- The rigid barrel of a gas lighter: it carries the burner, encloses the hose and the spark lead, and is the spark's return conductor.
- Datum: barrel axis is z, zero at the handle's base.
- Handle: takes ø9 from z 113.5 to 147. ø3 pegs enter from front and back at z 117, to 3.5 mm from the axis.
- Sleeve at the far end: bore ø9.1, shoulder on the barrel's end at z 230.5. It is dented into a ø3.2 hole at the back, at z 227.
- Inside: a ceramic skirt of ø7.8 from z 225 up; a ø2.5 hose and ø1 lead all along.
- Load: 20 N sideways at the lighter's tip, z 252.
- Kitchen, grill and outdoor use, near a flame.
- 2,000,000 a year.

Heat, weather and the return current call for bare metal that doesn't rust, so I take 304 stainless tube. A stock 9 x 0.4 mm tube needs only cutting to 117 mm, drilling and deburring. The ends and holes must be smooth inside too: the tube slides over the gas hose and the spark lead, and a burr could cut either.

At the handle's mouth the load has a lever of 252 - 147 = 105 mm: 2,100 N·mm over a section modulus of 22.3 mm³ gives 94 MPa, under half the yield of annealed 304. The wall can't grow much: at 0.6 mm the bore would be 7.8 mm, the size of the ceramic skirt. At 0.4 mm there is 0.2 mm per side, and the tube weighs about 10 g.

Each end has a ø3.2 cross hole through both walls, 3.5 mm from the edge. One takes the handle's pegs, the other the sleeve's dent. Because they are alike, the tube fits either way up and needs no sorting on the line.

The part in CadQuery (millimetres):

```python
"""Wand."""

import cadquery as cq

PLAY = 0.2
KEY_Z = 117
KEY_D = 3
WAND_D = 9
WAND_WALL = 0.4
WAND_Z = (113.5, 230.5)
UPPER_KEY_Z = sum(WAND_Z) - KEY_Z

tube = (
    cq.Workplane("XY", origin=(0, 0, WAND_Z[0]))
    .circle(WAND_D / 2)
    .circle(WAND_D / 2 - WAND_WALL)
    .extrude(WAND_Z[1] - WAND_Z[0])
)

pins = (
    cq.Workplane("XZ")
    .pushPoints([(0, KEY_Z), (0, UPPER_KEY_Z)])
    .circle((KEY_D + PLAY) / 2)
    .extrude(6, both=True)
)

result = tube.cut(pins)
```
